A printer of up to 35 kg, standing on an area of up to 370 x 280 mm, sits on this top of a rolling stand, which may not sag more than 4 mm even after years indoors. From the centre of its underside, the top rests on two steel rails, 15 mm wide, that run front to back at x = -190 and +190 mm. Four M6 bolts rise through them at y = -100 and +100 mm, reach 10 mm above the underside and pull with 830 N each. The customer fits them, and may undo them later. Below, the frame measures 395 x 300 mm, with bolt heads standing out 3.6 mm more at each end; the top should cover all of it. The upper face must stay unbroken. Yearly need: 30,000, at low cost, with straight edges only.

Faced MDF is cheap, flat and needs only routing and edging. At 15 mm thick it sags about 1.1 mm over the 380 mm span at first, with the weight spread (E = 2,500 MPa). Creep may triple that, which is still to be tested against the 4 mm.

The board is routed to 408 x 308 mm. A 1 mm edge band all round brings it to 410 x 310 mm, which covers the bolt heads by about 4 mm and the frame's front and back by 5 mm.

Bolts that may be undone need metal threads, so each position takes a flanged M6 insert. Its pilot hole is 9 mm wide and 12.5 mm deep, leaving 2.5 mm of board under the upper face. A 14.5 mm counterbore, 1.5 mm deep, sinks the 1.2 mm flange to 0.3 mm below the surface. The bolt then clamps the board itself onto the rail. All holes are bored from the underside.

The part in FreeCAD (millimetres):

```python
"""Top board."""

import FreeCAD as App
import Part
from FreeCAD import Vector

TUBE = 15
TOP_BOLT_PITCH = 200
BOARD_T, BOARD_D = 15, 310
TOP_W, SHELF_W = 410, 365
BAND_T = 1
CORE_D = BOARD_D - 2 * BAND_T
PILOT_D, PILOT_DEPTH = 9, 12.5  # for the inserts under the top
SEAT_D, SEAT_DEPTH = 14.5, 1.5  # stops an insert's flange just under the face, so that the bolt draws the board onto the rail
LEG_X = (SHELF_W + TUBE) / 2

core_w = TOP_W - 2 * BAND_T
board = Part.makeBox(core_w, CORE_D, BOARD_T, Vector(-core_w / 2, -CORE_D / 2, 0))

holes = []
for x in (-LEG_X, LEG_X):
    for y in (-TOP_BOLT_PITCH / 2, TOP_BOLT_PITCH / 2):
        pilot = Part.makeCylinder(PILOT_D / 2, PILOT_DEPTH, Vector(x, y, 0))
        seat = Part.makeCylinder(SEAT_D / 2, SEAT_DEPTH, Vector(x, y, 0))
        holes.append(pilot.fuse(seat))

board = board.cut(Part.makeCompound(holes)).removeSplitter()

result = board
Part.show(result)
```
